Design the contact that a driverless truck offers to its charger. Two of them lie level, one 40 mm above the other, in a plastic block 170 mm wide, 90 mm high and 14 mm thick. The charger presses a sprung pad, 20 mm wide and 10 mm high, on each and passes 30 A at 48 V; docking may be 50 mm off sideways and 6 mm in height. The contact's face must stand at least 2 mm out of the block, as the pad would otherwise rub on plastic. M6 x 12 screws from behind, 30 mm to each side of the middle, hold it and carry the current; a washer and a 3 mm brass sleeve, which passes through the block to the bar's back, take up 4.6 mm of their length. The truck maker needs 600 a year.

Copper carries the current with little heating at the touching faces, and a solid bar can wear for years. The pad and its errors set the least face: 20 + 2 × 50 = 120 mm by 10 + 2 × 6 = 22 mm. The bar is 148 × 26 mm, so the pad stays off its edges. With 40 mm between centres, more than 13 mm of plastic separates the two poles.

The screws decide the thickness. They reach 7.4 mm into the bar, the thread is 9 mm deep and its core 12 mm, with a flat floor. A 14 mm bar therefore keeps 2 mm of copper in front of the hole, and the face stays unbroken. A drill taken to 12 mm would reach 1.5 mm further with its point and leave only 0.5 mm to wear, so the core is drilled 10 mm deep and finished with a 5 mm end mill. Sunk 11 mm into the block, it stands 3 mm out.

Each bar is milled from flat stock and tapped from behind. Its corners have a 3.5 mm radius, which a 7 mm cutter also leaves in the block's pocket.

CAD program (build123d, mm):

```python
"""Charge bar."""

from build123d import *

BAR = (148, 26, 14)
BAR_STUDS = 60
BAR_TAP = (6, 9)
PITCH = {3: 0.5, 4: 0.7, 5: 0.8, 6: 1, 8: 1.25, 10: 1.5, 12: 1.75}
UP = (0, 0, 1)
ON_FLOOR = (Align.CENTER, Align.CENTER, Align.MIN)
CUT = Mode.SUBTRACT


def span(middle, size):
    return middle - size / 2, middle + size / 2


def boss(d, points, way, length, mode=Mode.ADD):
    """Cylinders that start at the points and run along way."""
    with Locations(*[Plane(p, z_dir=way) for p in points]):
        Cylinder(d / 2, length, align=ON_FLOOR, mode=mode)


def drill(d, points, way, depth):
    boss(d, points, way, depth, CUT)


def tap(d, points, way, depth, pitch=None):
    """Blind threads; the core hole goes three pitches deeper."""
    pitch = pitch or PITCH[d]
    drill(d, points, way, depth)
    drill(d - pitch, points, way, depth + 3 * pitch)


BAR_R = 3.5

with BuildPart() as bar:
    with BuildSketch():
        RectangleRounded(BAR[0], BAR[1], BAR_R)
    extrude(amount=BAR[2])
    tap(BAR_TAP[0], [(x, 0, 0) for x in span(0, BAR_STUDS)], UP, BAR_TAP[1])

result = bar.part
```
